A palletizing robot stands on a steel post, and this piece spreads the post's load over a concrete floor. Measure from the post's axis.

- The post is an octagon, 820 mm across its outer flats, with a 12 mm wall. It becomes one with this piece for good. Four of its flats face the sides of the floor space.
- Load: 1,800 kg, and an overturning moment of 25 kN m in any direction when the robot stops hard.
- The floor takes bonded M20 anchors, at least 200 mm apart, with at most 10 kN of pull on each.
- Anchors and their nuts must be reachable from outside the post.
- Floor space: 1,400 by 1,400 mm.
- The hall is hosed down.
- 800 a year.

The moment has to reach anchors that stand outside the post, so this is a flat plate in bending. S235 welds well and is cheap; laser cutting makes outline and holes in one go. The cut edges are broken, and the plate is painted after welding.

The plate is 1,200 square and 25 thick. Anchors stand 540 from the axis, 60 inside the edge. Four along a side share 25 / 1.08 = 23 kN, or 5.8 kN each, and 7.7 if one comes loose. With three, one loose would leave 11.6 on each of the others, over the limit. That makes 16 holes of 25 mm, with 235 mm pitch along each side.

The two inner anchors of a side pull 130 mm outside the post's face. Over its 340 mm width that bends the plate with 1.5 kN m, or 42 MPa. A moment toward a corner is worse: the two anchors nearest that corner pull with 5.5 kN each, 221 mm outside the post's slanting face, and bend the plate with 2.4 kN m, or 68 MPa. S235 of this thickness yields at 225.

The corners are cut off by 200 mm and a 500 mm hole opens the middle, since neither place carries an anchor or the post. Together they save about 54 kg.

The model, in build123d:

```python
"""Pedestal foot."""

from build123d import *

def corners(x, y):
    return [(x / 2, y / 2), (-x / 2, y / 2), (-x / 2, -y / 2), (x / 2, -y / 2)]


FOOT_SIZE, FOOT_CORNER, FOOT_THICK = 1200, 200, 25
PLATE_ROUND, PLATE_HOLE = 40, 500
ANCHOR_LINE = 540
ANCHOR_PITCH = 235
ANCHOR_HOLE = 25
ANCHORS = [spot for k in (1, 3) for spot in corners(2 * ANCHOR_LINE, k * ANCHOR_PITCH) + corners(k * ANCHOR_PITCH, 2 * ANCHOR_LINE)]


def cut_square(size, corner, radius):
    with BuildSketch() as outline:
        Rectangle(size, size)
        chamfer(outline.vertices(), corner)
        fillet(outline.vertices(), radius)
    return outline.sketch


with BuildPart() as foot:
    extrude(cut_square(FOOT_SIZE, FOOT_CORNER, PLATE_ROUND), FOOT_THICK)
    Hole(PLATE_HOLE / 2)
    with Locations(*ANCHORS):
        Hole(ANCHOR_HOLE / 2)

result = foot.part
```
